On the outer face of each rover arm, the pivot boss is 70 mm across with an open recess of 44 mm in its middle. The recess has to stay open, because the arm's mounting screws are reached there. Two lead channels, 8 mm wide and 8 mm deep, run outward from the recess; from 35 mm off the axis they are closed by covers, but between recess and covers the leads lie bare. Design what protects them there.

The boss has four M3 threads, 8 mm deep, on a 57 mm circle, each at least 25° away from a channel. If the rover tips onto a rock, its full 130 N may land on this part. Stones get thrown about, so avoid anything that catches. We need six a year.

The bare stretches lie between 22 and 35 mm from the axis, so a plain ring of 44 mm bore and 70 mm outside covers both and leaves the recess open. At six a year it is turned from 6061 tube, parted off and drilled.

It is 4 mm thick. Over an 8 mm channel, 130 N on its 13 mm width gives 130 × 8 / 4 / 34.7 = 7.5 MPa. The thickness also takes the countersunk M3 heads, which keep the face smooth: the countersink is 1.7 mm deep and leaves 2.3 mm of straight hole.

The 57 mm screw circle runs along the middle of the land, so each 6.8 mm countersink keeps at least 2.1 mm of flat face on both sides, after the chamfers. A 1 mm chamfer outside lets stones slide off, and one of 0.5 mm takes the sharp edge off the bore.

CAD program (CadQuery, mm):

```python
"""Pivot ring."""

import cadquery as cq

BOSS_D = 70
RECESS_D = 44
RING_T = 4
RING_PCD = 57
CLEAR = {2.5: 2.9, 3: 3.4, 4: 4.5, 5: 5.5}  # clearance holes
SINK = {3: 6.8}  # countersink for ISO 10642


ring = (
    cq.Workplane("XY")
    .circle(BOSS_D / 2)
    .circle(RECESS_D / 2)
    .extrude(RING_T)
)
ring = ring.faces(">Z").edges(cq.selectors.RadiusNthSelector(1)).chamfer(1)
ring = ring.faces(">Z").edges(cq.selectors.RadiusNthSelector(0)).chamfer(0.5)
ring = (
    ring.faces(">Z")
    .workplane(origin=(0, 0, RING_T))
    .polarArray(RING_PCD / 2, 45, 360, 4)
    .cskHole(CLEAR[3], SINK[3], 90)
)

result = ring
```
